If an actuator overruns its lower limit switch, its ball nut should land softly. Measure from the end face of the rear cap, z = 0, on the screw's axis.

The cap's face is solid from 36 to 57 mm diameter; inside that, a steel ring with a 25 mm bore lies 1 mm lower. The barrel round it has a 56 mm bore. A 16 mm screw turns in the middle. The nut's flange, 48 mm across with two flats 40 mm apart, comes to rest at z = 8. Six screw heads, 9.5 mm across and 2.75 high, stand out of it toward the cap, on a 38 mm circle at 45°, 90°, 135°, 225°, 270° and 315°. The nut does not rotate.

It arrives at up to 133 mm/s with about 40 kg behind it; the motor's spinning rotor adds about 2 J, and the motor may push with 5.9 kN until it trips. There is grease everywhere. 240 a year.

The moving mass brings ½ × 40 × 0.133² = 0.35 J and the rotor about 2 J; whether a flat rubber ring takes this repeatedly must be tested. NBR stands the grease, and 8 mm sheet fills the gap exactly, so the ring is laser cut with no mould.

The outside is 54 mm, 1 mm clear of the barrel all round. The 20 mm bore stays 2 mm off the turning screw.

The screw heads would strike first and cut into a plain ring. Six notches, 11 mm wide and open to the rim, let them pass with 0.75 mm to spare, so the nut's flange lands on the rubber. The rubber ring is glued to the cap's face before any grease gets there, centred and with its notches in line with the heads: loose, it could turn, or slide 1 mm, and they would strike it. The notches leave 3.5 mm of rubber toward the bore, which keeps the ring in one piece.

About 750 mm² meets the flange, but the cap's face backs only 250 mm² of it. Another 320 mm² must first sag 1 mm onto the steel ring, and 180 mm² hangs over that ring's bore. A full 5.9 kN push would put about 10 MPa on the 570 mm² then backed and squash it hard, so the bumper softens a touch and is no stop for a motor that keeps pushing.

The model, in build123d:

```python
"""Rear bumper."""

import math
from build123d import *

BUMPER_T = 8
REAR_BUMPER = (54, 20)
BUMPER_NOTCH = 11  # clears the heads of the ball nut's screws
NUT_SCREWS = 38
NUT_ANGLES = (45, 90, 135, 225, 270, 315)  # DIN 69051 flange, form B


def polar(r, degrees):
    return r * math.cos(math.radians(degrees)), r * math.sin(math.radians(degrees))


NUT_HOLES = [polar(NUT_SCREWS / 2, a) for a in NUT_ANGLES]

outside, bore = REAR_BUMPER
with BuildPart() as part:
    with BuildSketch():
        Circle(outside / 2)
        Circle(bore / 2, mode=Mode.SUBTRACT)
        for angle, hole in zip(NUT_ANGLES, NUT_HOLES):
            SlotCenterPoint(polar(outside / 2, angle), hole, BUMPER_NOTCH, mode=Mode.SUBTRACT)
    extrude(amount=BUMPER_T)

result = part.part
```
